The upper shell of a medical machine's head encloses mains parts and an elbow drive, and carries the controls where a seated patient can reach them. From the column axis at the seam (mm), the lower shell is 184 wide and runs from y −190 to 136, with a lip 2.5 high, set in 1.35, that enters the upper shell, and hollow posts, for M4 screws from below, that rise to z 22 at (±68, −112) and z 62 at (±72, 18) and (−58, 114); the drive inside reaches z 82 between y 64 and 116, from where it slopes down to z 58 at y 52 and 128. A 28 mm rotating spigot leaves the right wall at y 90, z 40, with a 60 mm hub at x 101.5 and a 42 mm felt seal; the left wall opens for a 48 × 28 inlet, its middle at y 70, z 17. On top go a 112 × 66 × 0.2 film over a board with eight keys, lamp and display, and a 16 mm stop button. It is wiped daily; 500 a year.

Live parts inside call for a flame-retardant plastic, and the many openings and bosses call for moulding. I choose ABS V0 with a 2.5 mm wall. Thermoforming would need every boss glued in.

The roof rises toward the drive and peaks about 109 mm above the seam. Under the film it slopes at 14.5°, which turns the keys toward the patient. A shallow recess takes the film, so its edge is hard to lift when wiped.

The side walls lean up to 2° for release. Key, lamp and display openings are shaped in the mould's opening direction, so the core forms them without slides. The raised ring round the hub cannot be released that way, and gets the one slide. It ends 1.5 mm short of the hub and shields the felt seal.

Five bosses take heat-set M4 inserts, because threads in plastic would wear with repeated service. The stop button's hole and four pilot holes stand square to the sloping roof, so they are drilled afterwards.

The part in build123d (millimetres):

```python
"""Cover."""

from collections import namedtuple
from functools import cache
from math import acos, cos, hypot, radians, sin, sqrt, tan
from build123d import *

PITCH = {2: 0.4, 3: 0.5, 4: 0.7, 5: 0.8, 6: 1, 8: 1.25, 10: 1.5}  # ISO metric coarse
UP = (0, 0, 1)
RIGHT = (1, 0, 0)
BACK = (0, 1, 0)
SIDES = (-1, 1)
Bore = namedtuple("Bore", "at way d depth thread sink ream flat", defaults=(0, 0, False, False))


def corners(points, closed=True):
    """Expands corners (x, y), (x, y, chamfer) and (x, y, 0, radius) into (point, centre of the arc that ends there or None)."""
    out = []
    for k, (x, y, *edge) in enumerate(points):
        here = Vector(x, y)
        if not any(edge) or not closed and k in (0, len(points) - 1):
            out.append(((x, y), None))
            continue
        a, b = ((Vector(*p[:2]) - here).normalized() for p in (points[k - 1], points[(k + 1) % len(points)]))
        half = acos(a.dot(b)) / 2
        run = edge[0] or edge[1] / tan(half)
        centre = None if edge[0] else tuple(here + (a + b).normalized() * (edge[1] / sin(half)))[:2]
        out += [(tuple(here + a * run)[:2], None), (tuple(here + b * run)[:2], centre)]
    return out


def outline(points, plane=Plane.XY):
    """A sketch through corners."""
    path = corners(points)
    with BuildSketch(plane) as sketch:
        with BuildLine():
            for (a, _), (b, centre) in zip(path[-1:] + path, path):
                if centre:
                    a, b, centre = Vector(a), Vector(b), Vector(centre)
                    ThreePointArc(a, centre + (a + b - centre * 2).normalized() * (a - centre).length, b)
                elif hypot(a[0] - b[0], a[1] - b[1]) > 1e-6:
                    Line(a, b)
        make_face()
    return sketch.sketch


def panel(width, length, radius=0, x=0, y=0):
    return [(x + a * width / 2, y + b * length / 2, 0, radius) for a, b in ((-1, -1), (1, -1), (1, 1), (-1, 1))]


def grid(x, y, x0=0, y0=0):
    return [(x0 + a * x, y0 + b * y) for a in SIDES for b in SIDES]


def core(size):
    """Tap drill."""
    return round(size - PITCH[size] + 1e-6, 1)


def drill(holes):
    """Cuts holes with their threads, countersinks and drill points."""
    cutters = []
    for h in holes:
        d = core(h.d) if h.thread else h.d
        mouth = [(h.sink, 0), (h.d, (h.sink - h.d) / 2)] if h.sink else [(h.d, 0)]
        thread = [(h.d, h.thread), (d, h.thread)] if h.thread else []
        tip = 0 if h.flat else d / 2 / tan(radians(59))
        section = Wire.make_polygon([(across / 2, 0, z) for across, z in ((0, 0), *mouth, *thread, (d, h.depth), (0, h.depth + tip))])
        cutters.append(Plane(h.at, z_dir=h.way) * Solid.revolve(Face(section), 360, Axis.Z))
    add(cutters, mode=Mode.SUBTRACT)


def taper(x, y, z0, z1, d0, d1):
    """A drafted post along Z."""
    return Solid.make_cone(d0 / 2, d1 / 2, z1 - z0, Plane((x, y, z0)))


def drafted(low, high, z0, z1, x=0, y=0):
    """A drafted block between two rectangles (width, length, radius)."""
    return Solid.make_loft([outline(panel(*size, x, y), Plane.XY.offset(z)).wire() for size, z in ((low, z0), (high, z1))], ruled=True)


def facing(at, z, x=None):
    """A place whose Z axis points along z."""
    return Plane(at, x_dir=x, z_dir=z).location


WALL = 2.5
HALF_WIDTH = 92
SIDE_DRAFT = 2
NOSE_Y, NOSE_CORNER_Y, NOSE_EDGE = -190, -159, 2
NOSE_LEAN = [(-6, -0.4), (6, 0.7), (22, 5), (40, 13.5), (70, 33)]  # height, set-back
SLOPE = 14.5  # of the keypad
SLOPE_START = (-8, 88)  # y, z where the straight slope begins
SLOPE_LENGTH = 75
BROW_RADIUS, BACK_RADIUS = 2400, 56
SEAM_RUN = 230  # where the roof's back comes down to the seam
ROOF = [(-215, 44, 14, 18, 12, 27, 37, 0.15), (-165, 46, 12, 14, 10, 23, 32, 0.15), (-130, 48, 12, 12, 9, 21, 27, 0.18),
        (-90, 52, 11, 9, 7, 17, 23, 0.2), (-45, 56, 10, 7, 5, 14, 20, 0.25), (5, 61, 9, 5, 3, 12, 18, 0.35),
        (60, 62, 9, 3, 2, 9, 18, 0.45), (110, 62, 11, 2, 3, 8, 19, 0.45), (260, 62, 11, 2, 3, 8, 19, 0.45)]
TRAY_TAPER = (6, 16, 2)  # of the sides, the chin and the back
FLANK = [(-160, -3), (-10, 44, 0, 300), (100, 38, 0, 25), (110, -3)]  # y, z of the arched panel on each side wall
FLANK_DRAFT, FLANK_PROUD = 0.7, 0.15  # it leans less than the wall, and so stands out more toward its top
LIP_HEIGHT, LIP_INSET, LIP_PLAY = 2.5, 1.35, 0.15
BOSS_D, BOSS_BORE, BOSS_FACE = 65, 59, 100  # the raised ring round the drive hub
WIPER_SEAT = 91.5
SPIGOT_HOLE = 30
KEYPAD_W, KEYPAD_L, KEYPAD_T, KEYPAD_RUN = 112, 66, 0.2, 38
KEY_PITCH = (36, 19)
KEYS = [(a * KEY_PITCH[0], b * KEY_PITCH[1]) for a in (-1, 0, 1) for b in (-1, 0, 1) if (a, b) != (0, -1)]
DISPLAY_AT, DISPLAY_WINDOW, LAMP_AT = (0, -KEY_PITCH[1]), (26, 14), (-48, 27)
KEY_HOLE, LAMP_HOLE = 16.5, 4
KEY_BOARD_DROP = 7.9  # below the roof
KEY_BOARD_SCREWS = grid(48, 10)
STOP_X, STOP_RUN, STOP_HOLE = -33, -131, 16.27  # 41/64 inch drill, for a 16 mm stop button
COVER_SCREWS = [(-68, -112, 22), (68, -112, 22), (-72, 18, 62), (72, 18, 62), (-58, 114, 62)]  # x, y, height of the joint
INSERT_HOLE, INSERT_L, INSERT_BOSS = 5.6, 8.1, 10.4  # M4 heat-set insert, 6.3 over its knurls
ELBOW_Y = 90
ELBOW_Z = 40
INLET_Y = 70
INLET_TOP = 31
INLET_W = 48


def roof_line(run):
    """y, z and slope of the roof's middle, at a distance from the slope's start."""
    (y, z), slope = SLOPE_START, radians(SLOPE)
    back_arc = BACK_RADIUS * radians(SLOPE + 90 - SIDE_DRAFT)
    legs = [(run, BROW_RADIUS)] if run < 0 else [(min(run, SLOPE_LENGTH), 0), (min(max(run - SLOPE_LENGTH, 0), back_arc), BACK_RADIUS), (max(run - SLOPE_LENGTH - back_arc, 0), 0)]
    for length, radius in legs:
        after = slope - length / radius if radius else slope
        y += radius * (sin(slope) - sin(after)) if radius else length * cos(slope)
        z += radius * (cos(after) - cos(slope)) if radius else length * sin(slope)
        slope = after
    return y, z, slope


def roof_place(run, x=0):
    """A place on the roof, Z outward and Y up the slope."""
    y, z, slope = roof_line(run)
    return facing((x, y, z), (0, -sin(slope), cos(slope)), RIGHT)


def roof_row(run):
    a, b = next((a, b) for a, b in zip(ROOF, ROOF[1:]) if run <= b[0])
    return [u + (v - u) * (run - a[0]) / (b[0] - a[0]) for u, v in zip(a[1:], b[1:])]


def roof_corners(run, wall):
    """Corners (x, drop) of the right half of the roof, set in by a wall, and their blend."""
    flat, crease_in, crease, ledge_in, ledge, shoulder, blend = roof_row(run)
    _, z, slope = roof_line(run)
    side = lambda drop: HALF_WIDTH - (z - drop * cos(slope)) * tan(radians(SIDE_DRAFT))
    points = [Vector(*p) for p in ((0, 0), (flat, 0), (side(crease) - crease_in, crease), (side(ledge) - ledge_in, ledge), (side(shoulder), shoulder), (side(shoulder + 8), shoulder + 8))]
    ways = [(b - a).normalized() for a, b in zip(points, points[1:])]
    return [p + Vector(-a.Y - b.Y, a.X + b.X) * (wall / (1 + a.dot(b))) for p, a, b in zip(points[1:], ways, ways[1:])], blend


def blended(points, blend):
    """Edges through points, with each inner corner blended."""
    edges, start = [], points[0]
    for k, (a, p, b) in enumerate(zip(points, points[1:], points[2:])):
        reach = min((a - p).length, (b - p).length, 14) * blend
        u, v = p + (a - p).normalized() * (6 * blend if k == 0 else reach), p + (b - p).normalized() * (6 * blend if k == len(points) - 3 else reach)
        edges += [Edge.make_line(start, u), Edge.make_bezier(u, p, v)]
        start = v
    return edges + [Edge.make_line(start, points[-1])]


@cache
def hood(wall):
    """Roof, sides and back of the cover as one loft, set in by a wall; it runs on past the nose and below the seam."""
    first, last, count, sections = -205, 240, 30, []
    for k in range(count):
        run = first + (last - first) * k / (count - 1)
        y, z, slope = roof_line(run)
        half, blend = roof_corners(run, wall)
        right = [Vector(p.X, y + p.Y * sin(slope), z - p.Y * cos(slope)) for p in half]
        foot_y, foot_z = y + (z + 14) * tan(slope), -14
        if run > SLOPE_LENGTH / 2:
            y0, z0, slope0 = roof_line(SLOPE_LENGTH / 2)
            start, (y1, z1, slope1) = y0 + (z0 + 14) * tan(slope0), roof_line(last)
            share = 1 - (1 - (run - SLOPE_LENGTH / 2) / (last - SLOPE_LENGTH / 2)) ** 3
            foot_y, foot_z = start + (y1 + 40 * sin(slope1) - start) * share, -14 + (z1 - 40 * cos(slope1) + 14) * share
        right.append(Vector(HALF_WIDTH - wall - foot_z * tan(radians(SIDE_DRAFT)), foot_y, foot_z))
        points = right[::-1] + [Vector(-p.X, p.Y, p.Z) for p in right]
        sections.append(Wire(blended(points, blend) + [Edge.make_line(points[-1], points[0])]))
    return Solid.make_loft(sections)


def nose_arc(z, inset, reach):
    """The nose's arc at a height, between x = -reach and reach."""
    bulge = NOSE_CORNER_Y - NOSE_Y
    radius = (HALF_WIDTH ** 2 + bulge ** 2) / (2 * bulge)
    end = NOSE_Y + inset + radius - sqrt(radius ** 2 - reach ** 2)
    return [Vector(-reach, end, z), Vector(0, NOSE_Y + inset, z), Vector(reach, end, z)]


@cache
def ahead_of_nose(wall):
    sections = []
    for z, lean in NOSE_LEAN:
        a, middle, b = nose_arc(z, lean + wall * 1.1, HALF_WIDTH + 10)
        far = [Vector(p.X, NOSE_Y - 40, z) for p in (b, a)]
        sections.append(Wire([Edge.make_three_point_arc(a, middle, b), Edge.make_line(b, far[0]), Edge.make_line(*far), Edge.make_line(far[1], a)]))
    return Solid.make_loft(sections)


def plan(z, inset=0, share=0):
    """The outline of the seam at a height, set in all round and by a share of the tray's taper."""
    side, chin, back = (share * t for t in TRAY_TAPER)
    run = SEAM_RUN
    half, blend = roof_corners(run, inset)
    right = [Vector(p.X - side, roof_line(run)[0] - back - p.Y, z) for p in half]
    a, middle, b = nose_arc(z, chin + inset * 1.1, right[-1].X)
    return Wire(blended([b, *right[::-1], *(Vector(-p.X, p.Y, z) for p in right), a], blend) + [Edge.make_three_point_arc(a, middle, b)])


def below(z):
    return Solid.make_box(400, 600, 100, Plane((-200, -300, z - 100)))


def on_slope(x, y, drop=0):
    """A point of the keypad's plane."""
    return (roof_place(KEYPAD_RUN) * Pos(x, y, -drop)).position


def under_slope(drop):
    """All that lies deeper than drop under the keypad."""
    return roof_place(KEYPAD_RUN) * Solid.make_box(200, 200, 60, Plane((-100, -100, -drop - 60)))


@cache
def cover_outside():
    with BuildPart() as body:
        add(hood(0))
        add([ahead_of_nose(0), below(-4)], mode=Mode.SUBTRACT)
        nose = body.faces().sort_by(Axis.Y)[0]
        fillet(nose.edges().filter_by(lambda e: e.center().Z > 0), NOSE_EDGE)
        lean = lambda s, z: (s * (HALF_WIDTH + FLANK_PROUD - z * tan(radians(FLANK_DRAFT))), z)
        with BuildPart():
            extrude(outline(FLANK, Plane.YZ), HALF_WIDTH + 1, both=True)
            extrude(outline([lean(1, -5), lean(1, 50), lean(-1, 50), lean(-1, -5)], Plane.XZ), -NOSE_Y, both=True, mode=Mode.INTERSECT)
        add(below(0), mode=Mode.SUBTRACT)
        axis = Plane((0, ELBOW_Y, ELBOW_Z), x_dir=BACK, z_dir=UP)
        inside = HALF_WIDTH - 10
        boss = [(0, -inside), (BOSS_D / 2 + 3, -inside), (BOSS_D / 2 + 3, -HALF_WIDTH + 3), (BOSS_D / 2 + 0.3, -HALF_WIDTH - 2, 0, 4), (BOSS_D / 2, -BOSS_FACE, 0, 1.2),
                (BOSS_BORE / 2, -BOSS_FACE), (BOSS_BORE / 2 - 0.4, -WIPER_SEAT), (0, -WIPER_SEAT)]
        revolve(outline(boss, axis), Axis(axis.origin, RIGHT))
        middle, length = on_slope(0, 0, KEYPAD_T), KEYPAD_L * cos(radians(SLOPE))
        recess = drafted((KEYPAD_W + 0.1, length + 0.3, 2), (KEYPAD_W + 1.1, length + 1.3, 2.5), middle.Z - 15, middle.Z + 15, 0, middle.Y)
        add(recess.cut(under_slope(KEYPAD_T)), mode=Mode.SUBTRACT)
    return body.part


@cache
def cover_room():
    """The room under the cover, less its bosses; it reaches below the seam."""
    with BuildPart() as room:
        add(hood(WALL))
        add([ahead_of_nose(WALL), below(-2)], mode=Mode.SUBTRACT)
        add(Solid.make_loft([plan(-1, LIP_INSET - LIP_PLAY - 0.1), plan(LIP_HEIGHT + 0.3, LIP_INSET - LIP_PLAY + 0.1)], ruled=True))
        for x, y, z in COVER_SCREWS:
            seat = Solid.make_cylinder(INSERT_HOLE / 2, INSERT_L + 1, Plane((x, y, z)))
            add(taper(x, y, z, z + 45, INSERT_BOSS, INSERT_BOSS + 1.2).cut(seat, taper(x, y, z + INSERT_L, z + 46, INSERT_HOLE - 0.2, INSERT_HOLE - 1.4)), mode=Mode.SUBTRACT)
        for x, y in KEY_BOARD_SCREWS:
            at = on_slope(x, y, KEY_BOARD_DROP - 2.5)
            add(taper(at.X, at.Y, at.Z - 5, at.Z + 9, 5.4, 5.8).cut(under_slope(KEY_BOARD_DROP)), mode=Mode.SUBTRACT)
    return room.part


@cache
def cover_windows():
    """Openings that the core forms: keys, lamp, display, and the notch for the mains inlet."""
    posts = [(on_slope(x, y, 1), KEY_HOLE) for x, y in KEYS] + [(on_slope(*LAMP_AT, 1), LAMP_HOLE)]
    at, (w, l) = on_slope(*DISPLAY_AT, 1), DISPLAY_WINDOW
    notch = [(INLET_Y - INLET_W / 2 - 1.2, -1), (INLET_Y + INLET_W / 2 + 1.2, -1), (INLET_Y + INLET_W / 2 + 0.5, INLET_TOP + 0.5, 0, 1), (INLET_Y - INLET_W / 2 - 0.5, INLET_TOP + 0.5, 0, 1)]
    return [*(taper(p.X, p.Y, p.Z - 5.5, p.Z + 5.5, d + 0.2, d - 0.2) for p, d in posts),
            drafted((w + 0.2, l + 0.2, 1.1), (w - 0.2, l - 0.2, 0.9), at.Z - 5, at.Z + 5, at.X, at.Y),
            Solid.extrude(outline(notch, Plane.YZ.offset(-HALF_WIDTH - 2)).face(), (8, 0, 0))]


def spigot_hole():
    return Solid.make_cone(SPIGOT_HOLE / 2 - 0.1, SPIGOT_HOLE / 2 + 0.1, 8, Plane((WIPER_SEAT - 6, ELBOW_Y, ELBOW_Z), z_dir=RIGHT))


def cover_holes():
    """Drilled square to the roof: pilot holes for the key board's screws, and the stop button's hole."""
    normal, stop = tuple(roof_place(KEYPAD_RUN).z_axis.direction), roof_place(STOP_RUN, STOP_X)
    return [*(Bore(tuple(on_slope(x, y, KEY_BOARD_DROP)), normal, 1.7, 5.6) for x, y in KEY_BOARD_SCREWS),
            Bore(tuple((stop * Pos(0, 0, 0.5)).position), tuple(-stop.z_axis.direction), STOP_HOLE, WALL + 2)]


with BuildPart() as p:
    add(cover_outside())
    add(cover_room(), mode=Mode.SUBTRACT)
    add([*cover_windows(), spigot_hole()], mode=Mode.SUBTRACT)
    drill(cover_holes())

result = p.part
```
